Design the upper side rail of a cabinet frame: 120 a year, two per cabinet, the left one being the right one turned half round. It spans 657 mm between steel posts, fills the 40 mm between side door and roof, and has a 25 mm wide door head along its outer face, 25 mm inside the cabinet's side. Positions run from the middle of its length and a line 45 mm inside that side. On top, the removable roof needs M5 threads at 0 and 290 mm to front and rear. Underneath, an equipment panel needs M5 threads 185 mm to front and rear, 10 mm inward; a door switch needs M4 threads 223 and 241 mm to the front, 12 mm outward; and a 10 mm steel boss for the door stay's pin sits 160 mm to the rear, 10 mm outward. The stay pulls with up to 500 N, level.

Most of this part is its hole pattern: roof, panel, switch and door stay all hang on one short rail.

It is S235 tube, 40 x 40 x 3 mm, sawn to 657 mm and drilled in a jig, then welded into the frame and coated with it. The 40 mm section fills the height under the roof and reaches the door head's inner face.

A 3 mm wall gives an M5 screw fewer than four turns of thread, too few for panels that come off for service. So the threads are rivet nuts, in five 7 mm holes for M5 and two 6 mm holes for M4. Each hole has a 0.5 mm countersink for the nut's small head, so that roof and panel lie flat. The stay's boss gets a 10.2 mm hole with a 2 mm bevel for its weld.

The stay's 500 N acts 168 mm from one post: 63 N m, or about 14 MPa in the tube.

CAD program (build123d, mm):

```python
"""Top side rail."""

from build123d import *

UP = (0, 0, 1)
DOWN = (0, 0, -1)
RIGHT = (1, 0, 0)
STANDING = (Align.CENTER, Align.CENTER, Align.MIN)
CUT = Mode.SUBTRACT
HERE = Location()
ENDS = [HERE, Rot(180, 0, 0)]


def facing(point, way, across=None):
    """A place at point whose z looks along way; seen from there, its x runs to the right unless across is given."""
    return Plane(point, x_dir=across or (RIGHT if way[2] else (-way[1], way[0], 0)), z_dir=way).location


def seats(points, way):
    """Places of like screws or fittings: z = 0 under the head, +z out of the work."""
    return [facing(point, way) for point in points]


def on(bases, places):
    """The pattern of places, repeated on each base."""
    return [base * place for base in bases for place in places]


LEAD_IN = 0.5  # at the mouth of a seat
RIVET_NUT = {4: (6, 4.7, 8.7, 4.5), 5: (7, 5.6, 9.8, 5.5), 6: (9, 7.2, 11.2, 6.5)}  # hole, bore of the neck, length as set, thread
WIDTH = 870
DEPTH = 740
HEIGHT = 1475
SKIRT_Z = 90
SHEET = 1.5  # skins and doors; the inside bend radius is one thickness
PLATE = 2  # inner sheet work
RETURN = 100  # how far a skin wraps round the side
MID_Y = DEPTH / 2
EAVES_Z = HEIGHT - SHEET
BOTH = [HERE, Pos(0, DEPTH, 0) * Rot(0, 0, 180)]  # the rear and left repeat the front and right, turned half round
AXIS_Z = 972  # centre of chamber, door and viewport
ROOM_H = 380
ROOM_D = 380
WALL = 20
SEAL_Y = -22  # the flange's face
BACK_Y = SEAL_Y + ROOM_D
BOX_H = ROOM_H + 2 * WALL
BOX_END = BACK_Y + WALL
BOX_LOW = AXIS_Z - BOX_H / 2
GAP = 3
OPENING_W, OPENING_H, OPENING_Z = 570, 520, 130
REAR_OPENING_H = 1100
PIVOT_IN = 12
PIVOT_DEEP = 10
BOSS_HOLE = 10.2
BOSS_BEVEL = 2
BOSS_IN = 10
STAY_STUD = 300
STAY_PIN = 95
TUBE, TUBE_WALL, TUBE_R = 40, 3, 4.5
SILL_W = 25
POST_X, POST_Y = WIDTH / 2 - SILL_W - TUBE / 2, SHEET + TUBE / 2
SIDE_L = DEPTH - 2 * POST_Y - TUBE
LOW_Z, MID_Z, TOP_Z = SKIRT_Z + TUBE / 2, BOX_LOW - TUBE / 2, EAVES_Z - TUBE / 2
SIDE_OPENING_W, SIDE_OPENING_H = DEPTH - 2 * RETURN, EAVES_Z - TUBE - OPENING_Z
BEARER_YS = (100, 320)
LOW_SIDE_AT, MID_SIDE_AT, TOP_SIDE_AT = (on(BOTH, [Pos(POST_X, MID_Y, z) * Rot(0, 0, 90)]) for z in (LOW_Z, MID_Z, TOP_Z))
LINTELS_AT = [half * Pos(0, POST_Y, OPENING_Z + high + TUBE / 2) for half, high in zip(BOTH, (OPENING_H, REAR_OPENING_H))]
BOLT_WASHER_T = 1.6
CHAMBER_BOLTS = seats([(x, y, BOX_LOW - TUBE - BOLT_WASHER_T) for x in (-190, 190) for y in BEARER_YS], DOWN)  # on washers
SPACER_HOLE = 12.2
SPACER_BEVEL = 2
SPACERS_AT = on(CHAMBER_BOLTS, [facing((0, 0, -BOLT_WASHER_T), DOWN)])
SPACER_ENDS = on(SPACERS_AT, [ENDS[1], Pos(0, 0, TUBE)])
ROOF_SCREWS = on(BOTH, seats([(POST_X, MID_Y + y, HEIGHT) for y in (-290, 0, 290)] + [(0, POST_Y, HEIGHT)], UP))
OPENINGS = {
    "lower": (Pos(0, 0, OPENING_Z), OPENING_W, OPENING_H),
    "right": (Pos(WIDTH / 2, MID_Y, OPENING_Z) * Rot(0, 0, 90), SIDE_OPENING_W, SIDE_OPENING_H),
    "left": (Pos(-WIDTH / 2, MID_Y, OPENING_Z) * Rot(0, 0, -90), SIDE_OPENING_W, SIDE_OPENING_H),
    "rear": (Pos(0, DEPTH, OPENING_Z) * Rot(0, 0, 180), OPENING_W, REAR_OPENING_H),
}
RIM_DEEP = dict.fromkeys((OPENING_W, SIDE_OPENING_W), PIVOT_DEEP)
RAIL_DEEP = {OPENING_W: SHEET + TUBE - BOSS_IN, SIDE_OPENING_W: SILL_W + BOSS_IN}
PIVOTS, STAY_STUDS, STAY_PINS = (  # on the four sills, then under the four heads
    [at * facing((w / 2 - GAP - PIVOT_IN - along, deep[w], top * h), way) for top, way in enumerate((UP, DOWN)) for at, w, h in OPENINGS.values()]
    for along, deep in ((0, RIM_DEEP), (STAY_STUD, RIM_DEEP), (STAY_PIN, RAIL_DEEP)))
GUARD_DEEP, GUARD_H = 33, 18  # door interlock switch at the top of each door opening; the side doors' hang under this rail
GUARDS_AT = [at * facing((38 - w / 2, GUARD_DEEP, h), DOWN) for at, w, h in OPENINGS.values()]
GUARD_HOLES = [Pos(x, 0, GUARD_H) for x in (-9, 9)]
GUARD_SCREWS = on(GUARDS_AT, GUARD_HOLES)
KF_WEB = 3.9
PORT_L, NIPPLE_L, VALVE_A, HOSE_L = 35, 130, 65, 210  # VALVE_A: from the axis to each face of a KF40 angle valve
PUMP_H = 370
BUFFER_H = 30
PUMP_Z = OPENING_Z + PLATE + SHEET + BUFFER_H
LINE_Z = PUMP_Z + PUMP_H + HOSE_L + VALVE_A + 2 * KF_WEB
NIPPLE_Y = BOX_END + PORT_L + KF_WEB
SADDLE_CAP = 28
SADDLE_AT = Pos(0, NIPPLE_Y + NIPPLE_L / 2, LINE_Z)
SADDLE_SCREWS = on([SADDLE_AT], [Pos(x, 0, SADDLE_CAP) for x in (-31, 31)])
GENERATOR_W = 440
CRADLE_W = GENERATOR_W + 2 * PLATE
CRADLE_SCREWS = seats([(side * (CRADLE_W / 2 + 18), y, BOX_LOW - TUBE - PLATE) for side in (-1, 1) for y in BEARER_YS], DOWN)
BAY_H = EAVES_Z - TUBE - BOX_LOW
BAY_LOW_SCREWS = on(BOTH, seats([(POST_X - 10, MID_Y + y, BOX_LOW + PLATE) for y in (-185, 185)], UP))
BAY_TOP_SCREWS = on(BAY_LOW_SCREWS, [facing((0, 0, BAY_H - 2 * PLATE), DOWN)])
MOUNT_HOLE = 6.5
LINTEL_MOUNTS = [Pos(x, 0, TUBE / 2) for x in (-35, -255)]  # on the rear lintel, for the fans' cables; both lintels are drilled alike
RIVET_NUTS = {size: on(screws, [Pos(0, 0, -grip)]) for size, screws, grip in (  # in the frame's tubes
    (4, GUARD_SCREWS, GUARD_H), (5, BAY_LOW_SCREWS + BAY_TOP_SCREWS + CRADLE_SCREWS, PLATE), (6, SADDLE_SCREWS, LINE_Z + SADDLE_CAP - BOX_LOW))}
RIVET_NUTS[5] += on(ROOF_SCREWS, [Pos(0, 0, -SHEET)])
FRAME_SEATS = [(BOSS_HOLE, BOSS_BEVEL, PIVOTS + STAY_PINS), (SPACER_HOLE, SPACER_BEVEL, SPACER_ENDS),  # hole, bevel for a weld or a head, places
               *[(RIVET_NUT[size][0], LEAD_IN, places) for size, places in RIVET_NUTS.items()], (MOUNT_HOLE, LEAD_IN, on(LINTELS_AT, LINTEL_MOUNTS))]


def boss(d, z0, z1, places=(HERE,), mode=Mode.ADD):
    with Locations(*on(places, [Pos(0, 0, z0)])):
        Cylinder(d / 2, z1 - z0, align=STANDING, mode=mode)


def drill(d, places, deep, at=HERE, start=0):
    """Holes under the places, from start to deep below them, in a piece that stands at at."""
    boss(d, -deep, -start, on([at.inverse()], places), CUT)


def lead_in(d, places, at=HERE, size=LEAD_IN):
    with Locations(*on([at.inverse()], places)):
        Cone(d / 2, d / 2 + size, size, align=(Align.CENTER, Align.CENTER, Align.MAX), mode=CUT)


def rounded(w, h, r, z=0, x=0):
    with BuildSketch(Plane.XY.offset(z)) as sketch:
        with Locations((x, 0)):
            RectangleRounded(w, h, r)
    return sketch.sketch


def slab(w, h, r, z0, z1, place=HERE, mode=Mode.ADD):
    extrude(place * rounded(w, h, r, z0), z1 - z0, mode=mode)


def tube(length, w=TUBE):
    """Hollow section along x, about its middle."""
    along = facing((0, 0, 0), RIGHT)
    slab(w, TUBE, TUBE_R, -length / 2, length / 2, along)
    slab(w - 2 * TUBE_WALL, TUBE - 2 * TUBE_WALL, TUBE_R - TUBE_WALL, -length / 2, length / 2, along, CUT)


length = SIDE_L
at = TOP_SIDE_AT[0]
w = TUBE

with BuildPart() as rail:
    tube(length, w)
    for d, bevel, places in FRAME_SEATS:
        drill(d, places, 2 * TUBE_WALL, at)
        lead_in(d, places, at, bevel)

result = rail.part
```
